Students must be able to change a wheelchair's drive tyre without tyre levers. The wheel therefore has one fixed flange, and this part is the other, removable one.

- Distances are from the tyre's middle plane. The tyre's bead ends at 24 mm and pushes outward against this part.
- The wheel's bead seat is 126.2 mm across and ends at 25.5 mm, in a flat face that reaches in to 109 mm diameter.
- That face has six M4 threads on a 118 mm circle, 12 mm deep.
- The rim standard asks for a flange 6.4 mm higher than the bead seat.
- A motor 104 mm across stands still inside the wheel and mustn't be touched.
- At 2.5 bar the tyre pushes with about 2.7 kN.
- Wet floors. Ten a year.

The part is round and carries an even push, so I turn it from thick 6061-T6 tube, part it off in the same chucking, then drill, engrave and anodise it. Tube wastes far less than solid bar on a ring with a 109 mm hole.

The outside is 139 mm, which gives the 6.4 mm flange. The bore matches the wheel's 109 mm and clears the motor by 2.5 mm all round.

A step 1.5 mm deep fits over the end of the bead seat with 0.05 mm of play in radius. It centres the flange, so the screws needn't, and brings its inner face to 24 mm, right against the bead.

Under the screws the ring is 4 mm thick. Six M4 screws share 2.7 kN, 450 N each. But the bead pushes at about 66.3 mm radius, outside the screws at 59 mm, and the ring pries on its inner edge at 54.5 mm. That raises the load to as much as 450 x 11.8 / 4.5, about 1.2 kN a screw, still under a third of the 3.9 kN at which a stainless A2-70 M4 yields. The corners that meet the tyre are chamfered, so they don't cut it.

One danger stands: if a student undoes the screws with air still in the tyre, the last threads give way and the ring flies off at whoever holds the key. So its outer face, where the key goes in, says DEFLATE FIRST, engraved between two screws in letters 4 mm high and 0.3 mm deep, ahead of anodising. The line is about 42 mm long and stays clear of the screws' heads. It only warns: it can't hold the ring, so the air must be out before the first screw is turned.

The model, in FreeCAD:

```python
"""Rim ring."""

from math import cos, hypot, radians, sin
import FreeCAD as App
import Part
from FreeCAD import Vector

UP = Vector(0, 0, 1)
CLEAR = {3: 3.4, 4: 4.5, 5: 5.5, 6: 6.6}
BEAD_R = 63.1
BEAD_Z = 24
FLANGE_R = 69.5
BARREL_R = 54.5
BARREL_Z = -25.5
RING_Z = -29.5
RING_SCREW_R = 59
RING_SCREWS = range(0, 360, 60)
WARNING, WARNING_SIZE, WARNING_DEPTH = "DEFLATE FIRST", 5.6, 0.3  # this font size gives capitals 4 mm high
RING = [(BARREL_R, RING_Z), (FLANGE_R, RING_Z, 1), (FLANGE_R, -BEAD_Z, 0.5), (BEAD_R + 0.05, -BEAD_Z, 0.3), (BEAD_R + 0.05, BARREL_Z), (BARREL_R, BARREL_Z)]

# DejaVu Sans capitals: advance width and contours, in font units.
# A list within a contour is a smooth curve: control point, point on the curve, and so on.
EM = 2048
GLYPHS = {
    " ": (651, []),
    "A": (1401, [
        [(16, 0), (586, 1493), (815, 1493), (1384, 0), (1174, 0), (1038, 383), (365, 383), (229, 0)],
        [(700, 1294), (426, 551), (975, 551)],
    ]),
    "D": (1577, [
        [(201, 0), (201, 1493), (616, 1493),
         [(1050, 1493), (1253, 1312.5), (1456, 1132), (1456, 748), (1456, 362), (1252, 181), (1048, 0), (616, 0)]],
        [(403, 1327), (403, 166), (647, 166),
         [(956, 166), (1099.5, 306), (1243, 446), (1243, 748), (1243, 1048), (1099.5, 1187.5), (956, 1327), (647, 1327)]],
    ]),
    "E": (1294, [
        [(201, 0), (201, 1493), (1145, 1493), (1145, 1323), (403, 1323), (403, 881),
         (1114, 881), (1114, 711), (403, 711), (403, 170), (1163, 170), (1163, 0)],
    ]),
    "F": (1178, [
        [(201, 0), (201, 1493), (1059, 1493), (1059, 1323), (403, 1323), (403, 883),
         (995, 883), (995, 713), (403, 713), (403, 0)],
    ]),
    "I": (604, [[(201, 0), (201, 1493), (403, 1493), (403, 0)]]),
    "L": (1141, [[(201, 0), (201, 1493), (403, 1493), (403, 170), (1130, 170), (1130, 0)]]),
    "R": (1423, [
        [(201, 0), (201, 1493), (657, 1493),
         [(913, 1493), (1039, 1386), (1165, 1279), (1165, 1063), (1165, 922), (1099.5, 829), (1034, 736), (909, 700)],
         [(974, 678), (1035.5, 606), (1097, 534), (1159, 408)],
         (1364, 0), (1147, 0), (956, 383),
         [(882, 533), (812.5, 582), (743, 631), (623, 631)],
         (403, 631), (403, 0)],
        [(403, 1327), (403, 797), (657, 797),
         [(803, 797), (877.5, 864.5), (952, 932), (952, 1063), (952, 1194), (877.5, 1260.5), (803, 1327), (657, 1327)]],
    ]),
    "S": (1300, [
        [(1096, 1247),
         [(981, 1302), (879, 1329), (777, 1356), (682, 1356), (517, 1356), (427.5, 1292), (338, 1228), (338, 1110),
          (338, 1011), (397.5, 960.5), (457, 910), (623, 879)],
         (745, 854),
         [(971, 811), (1078.5, 702.5), (1186, 594), (1186, 412), (1186, 195), (1040.5, 83), (895, -29), (614, -29),
          (508, -29), (388.5, -5), (269, 19), (141, 66)],
         (141, 274),
         [(264, 205), (382, 170), (500, 135), (614, 135), (787, 135), (881, 203), (975, 271), (975, 397),
          (975, 507), (907.5, 569), (840, 631), (684, 662)],
         (561, 686),
         [(335, 731), (234, 827), (133, 923), (133, 1094), (133, 1292), (272.5, 1406), (412, 1520), (657, 1520),
          (764, 1520), (873, 1501), (982, 1482), (1096, 1444)]],
    ]),
    "T": (1251, [[(-6, 1493), (1257, 1493), (1257, 1323), (727, 1323), (727, 0), (524, 0), (524, 1323), (-6, 1323)]]),
}
KERNING = {"LA": 47, "AT": -159}


def polar(r, angle):
    return r * cos(radians(angle)), r * sin(radians(angle))


def chamfered(outline):
    """The corners of an outline, each with its chamfer."""
    points = []
    for i, (r, z, *size) in enumerate(outline):
        for other in (outline[i - 1], outline[(i + 1) % len(outline)]) if size else ():
            share = size[0] / hypot(other[0] - r, other[1] - z)
            points.append((r + (other[0] - r) * share, z + (other[1] - z) * share))
        points += [] if size else [(r, z)]
    return points


def half_section(outline):
    points = [Vector(r, 0, z) for r, z in chamfered(outline)]
    return Part.Face(Part.makePolygon(points + points[:1]))


def smooth_curve(start, run):
    """A quadratic spline from a point, through a run of control points and points on the curve."""
    poles = [start] + run[::2] + [run[-1]]
    knots, span = [0.0, 1.0], 1.0
    for before, joint, after in zip(run[::2], run[1::2], run[2::2]):
        span *= (after - joint).Length / (joint - before).Length
        knots.append(knots[-1] + span)
    mults = [3] + [1] * (len(knots) - 2) + [3]
    curve = Part.BSplineCurve()
    curve.buildFromPolesMultsKnots(poles, mults, knots, False, 2)
    return curve.toShape()


def contour_wire(contour, place):
    first = last = place(contour[0])
    edges = []
    for item in contour[1:]:
        if isinstance(item, list):
            run = [place(point) for point in item]
            edges.append(smooth_curve(last, run))
            last = run[-1]
        else:
            point = place(item)
            edges.append(Part.LineSegment(last, point).toShape())
            last = point
    if (last - first).Length > 1e-6:
        edges.append(Part.LineSegment(last, first).toShape())
    return Part.Wire(edges)


def text_wires(text, size):
    """The outlines of a text on the ring's outer face, centred on its bounding box."""
    contours = []
    pen = 0
    for i, letter in enumerate(text):
        advance, outlines = GLYPHS[letter]
        contours += [(pen, outline) for outline in outlines]
        pen += advance + KERNING.get(text[i:i + 2], 0)

    points = []
    for offset, contour in contours:
        for item in contour:
            for x, y in item[1::2] if isinstance(item, list) else [item]:
                points.append((offset + x, y))
    middle_x = (min(x for x, y in points) + max(x for x, y in points)) / 2
    middle_y = (min(y for x, y in points) + max(y for x, y in points)) / 2
    scale = size / EM

    wires = []
    for offset, contour in contours:
        def place(point):
            return Vector((offset + point[0] - middle_x) * scale, -RING_SCREW_R - (point[1] - middle_y) * scale, RING_Z)

        wires.append(contour_wire(contour, place))
    return wires


flange = half_section(RING).revolve(Vector(0, 0, 0), UP, 360)
for angle in RING_SCREWS:
    flange = flange.cut(Part.makeCylinder(CLEAR[4] / 2, BARREL_Z - RING_Z, Vector(*polar(RING_SCREW_R, angle), RING_Z), UP))

# engraved midway between two screws, to be read from their heads' side
letters = Part.makeFace(text_wires(WARNING, WARNING_SIZE), "Part::FaceMakerBullseye")
flange = flange.cut(letters.extrude(UP * WARNING_DEPTH))

result = flange
Part.show(result)
```
